Please design the handle for the front of a 10 kg rack unit. There is one at each end of the panel, so we need 600 a year. The installer pulls the unit off its support rails with them. The same joint also clamps the front panel to the side wall.

The handle stands on the flat panel face, over two 4.5 mm holes on a vertical line, 64 mm apart. The panel and the wall's flange behind it are 5 mm thick together. Screws can only come from behind, and none may show in front.

Sideways from the holes' line, controls start at 12 mm and rack screw heads, on the other side, at 16 mm. Three fingers must fit behind the grip.

At worst, one handle takes the whole weight, 10 × 9.81 = 98 N, straight out at its middle. The unit stands in dry room air.

Screws from behind need threads in the handle's own ends, so I use solid bar: 12 × 6 mm aluminium 6063 with 2.5 mm corner radii. An M4 thread leaves at least 1 mm of metal round it.

An M4 × 12 screw passes 5 mm of sheet and engages 7 mm. The thread is 8.5 mm deep and its drilled hole 11 mm. Both end inside the 15 mm straight leg.

The bow reaches 25 mm out at its centreline. This leaves 22 mm behind the grip and 58 mm between the legs, enough for three fingers.

Taken as a simple beam, the grip sees 98 × 64 / 4 = 1,570 N mm. On a section modulus of about 61 mm³ that is 26 MPa, far below yield.

Both bends have a 10 mm centreline radius. The outer skin stretches by 3 / 10 = 30%, too much for fully hardened bar. It is bent in T4, then aged to T6 and anodised.

The part in build123d (millimetres):

```python
"""Handle, lying on its back: the panel's face is z = 0, z points out to the front and y is vertical."""

from build123d import *

LOW = (Align.CENTER, Align.CENTER, Align.MIN)
HANDLE_PITCH = 64
HANDLE_OUT = 25
HANDLE_BEND = 10
HANDLE_W, HANDLE_T, HANDLE_EDGE = 12, 6, 2.5
HANDLE_TAP, HANDLE_DRILL = 8.5, 11

with BuildPart() as handle:
    with BuildLine(Plane.YZ):
        y = HANDLE_PITCH / 2
        FilletPolyline((-y, 0), (-y, HANDLE_OUT), (y, HANDLE_OUT), (y, 0), radius=HANDLE_BEND)
    with BuildSketch(Plane((0, -y, 0))):
        RectangleRounded(HANDLE_W, HANDLE_T, HANDLE_EDGE)
    sweep()
    with Locations((0, -y), (0, y)):
        Cylinder(2, HANDLE_TAP, align=LOW, mode=Mode.SUBTRACT)  # M4
        Cylinder(1.65, HANDLE_DRILL, align=LOW, mode=Mode.SUBTRACT)

result = handle.part
```
